At the bottom of a camera housing sits a close-up lens, and this piece holds it. It also takes accessories and a pointing laser. Datum is the housing's lower end face on the optical axis; heights below it are negative.

- Housing: 86.5 mm outside, 79 over its side flats, 72 mm bore. Four M2.5 threads stand on a 39.3 mm radius, 40 degrees off the front-to-back line, for 12 mm screws entering 6 mm.
- Zoom unit: its nose, 40 mm across, ends at -9. The lens must come within 1 mm of it.
- Lens: 50 mm in diameter, 12 thick on the axis, clear over 47. Both faces bulge, the lower by 0.7 mm over those 47 mm and the upper by 2.2 mm over the full 50. It is held from above by an M52 x 0.75 ring, 4 mm thick, over a 1.5 mm O-ring.
- Accessories: M67 x 0.75 thread underneath, up to 2 kg.
- Laser: 6 x 14 mm, at the front. Its beam meets the axis 195 mm below the face inside the accessory thread.

Build up to 40 mm down. 100 a year.

Lens and housing must share one axis, so the spigot, lens seat and ring thread are turned in a single chucking from 6061. The nose and accessory thread follow in a second. Black anodising keeps stray light down.

The lens drops in from above onto a ledge at -21 mm, about 1.5 mm wide. Its top then lies 0.7 mm below the zoom unit's nose. Under the ledge the opening flares from 47 to 52 mm, so that it does not cut the picture's corners.

The piece reaches 31 mm down, is 33 mm high with its 2 mm spigot, and narrows to a 73 mm nose around the M67 thread. The four screws enter from below through 5.3 mm counterbores and leave 6 mm of metal under the housing.

The laser's bore starts 28.2 mm ahead of the axis, as near as the lens allows, with 0.8 mm of wall between them. It leans by atan(28.2 / 195) = 8.2 degrees. An M5 set screw from the front holds the laser.

The model, in OpenSCAD:

```openscad
// Lens collar. The housing's lower end face lies on z = -38, the optical axis is z, and the front looks toward -y.

$fn = 192;
eps = 0.01;

EDGE = 0.5;  // edge break and lead-in
CAMERA_D = 86.5;
CAMERA_FLATS = 79;
NOSE_Z = -69;
CONE_Z = -54;
SHOULDER_Z = -48;
TUBE_Z = -38;
COLLAR_NOSE = 73;
COLLAR_SPIGOT = 2;
SPIGOT_D = 71.9;
CASE_SCREW_R = 39.3;
CASE_SCREW_ANGLE = 40;
CASE_SEAT = 6;
CASE_BORE = 5.3;
FILTER_D = 67;
FILTER_L = 5;
RELIEF = 1.5;
LENS_D = 50;
LENS_CLEAR = 47;
LENS_FLARE = 2.5;
LENS_SEAT_Z = -59;
WORKING_DISTANCE = 195;
RING_D = 52;
RING_T = 4;
RING_Z = -48.5;
COLLAR_BORE = 54;
LASER_D = 6;
LASER_Y = -28.2;
LASER_SEAT = 1.5;
LASER_MOUTH = 3;
LASER_SCREW_UP = 4.5;
LASER_SCREW_L = 4;
LASER_SPOT = 8;
FLOOR_Z = TUBE_Z + COLLAR_SPIGOT;
MOUTH_Z = NOSE_Z + FILTER_L;
CASE_SCREWS = [for (sx = [-1, 1], sy = [-1, 1])
    [sx * CASE_SCREW_R * sin(CASE_SCREW_ANGLE), sy * CASE_SCREW_R * cos(CASE_SCREW_ANGLE)]];
LASER_TILT = atan(-LASER_Y / WORKING_DISTANCE);  // aimed at the middle of the field
CLEAR = 2.9;

RING_TOP = RING_Z + RING_T + 1;
RING_GROOVE = RING_Z - 0.5;
RELIEF_OVER = 0.3;

module hole(d, depth) {
    translate([0, 0, -depth]) cylinder(d = d, h = depth);
}

// A turned piece from the (diameter, height) corners of its half section.
module turned(corners) {
    rotate_extrude() polygon([for (c = corners) [c[0] / 2, c[1]]]);
}

module body() {
    intersection() {
        turned([
            [FILTER_D, NOSE_Z], [COLLAR_NOSE - 2 * EDGE, NOSE_Z], [COLLAR_NOSE, NOSE_Z + EDGE],
            [COLLAR_NOSE, CONE_Z], [CAMERA_D, SHOULDER_Z], [CAMERA_D, TUBE_Z], [SPIGOT_D, TUBE_Z],
            [SPIGOT_D, FLOOR_Z - EDGE], [SPIGOT_D - 2 * EDGE, FLOOR_Z], [COLLAR_BORE, FLOOR_Z], [COLLAR_BORE, RING_TOP],
            [RING_D, RING_TOP], [RING_D, RING_GROOVE], [RING_D + RELIEF_OVER, RING_GROOVE],
            [RING_D + RELIEF_OVER, RING_GROOVE - RELIEF], [LENS_D + 0.1, RING_GROOVE - RELIEF],
            [LENS_D + 0.1, LENS_SEAT_Z], [LENS_CLEAR, LENS_SEAT_Z],
            [LENS_CLEAR, MOUTH_Z + LENS_FLARE], [LENS_CLEAR + 2 * LENS_FLARE, MOUTH_Z],
            [FILTER_D + RELIEF_OVER, MOUTH_Z], [FILTER_D + RELIEF_OVER, MOUTH_Z - RELIEF], [FILTER_D, MOUTH_Z - RELIEF]
        ]);
        cube([CAMERA_FLATS, 2 * CAMERA_D, -2 * NOSE_Z + 2 * eps], center = true);
    }
}

module case_screw() {
    translate([0, 0, eps]) hole(CLEAR, CASE_SEAT + 2 * eps);
    translate([0, 0, -CASE_SEAT]) hole(CASE_BORE, TUBE_Z - NOSE_Z);
}

module laser() {
    cylinder(d = LASER_MOUTH, h = 4 * LASER_SEAT, center = true);
    translate([0, 0, LASER_SEAT]) cylinder(d = LASER_D, h = FLOOR_Z - MOUTH_Z);
    translate([0, -LASER_D / 2, LASER_SCREW_UP])
        rotate([90, 0, 0])
            translate([0, 0, LASER_SCREW_L]) {
                translate([0, 0, eps]) hole(5, LASER_SCREW_L + LASER_D / 2 + eps);
                cylinder(d = LASER_SPOT, h = LASER_SCREW_L);
            }
}

difference() {
    body();
    for (p = CASE_SCREWS)
        translate([p[0], p[1], TUBE_Z]) case_screw();
    translate([0, LASER_Y, MOUTH_Z]) rotate([LASER_TILT, 0, 0]) laser();
}
```
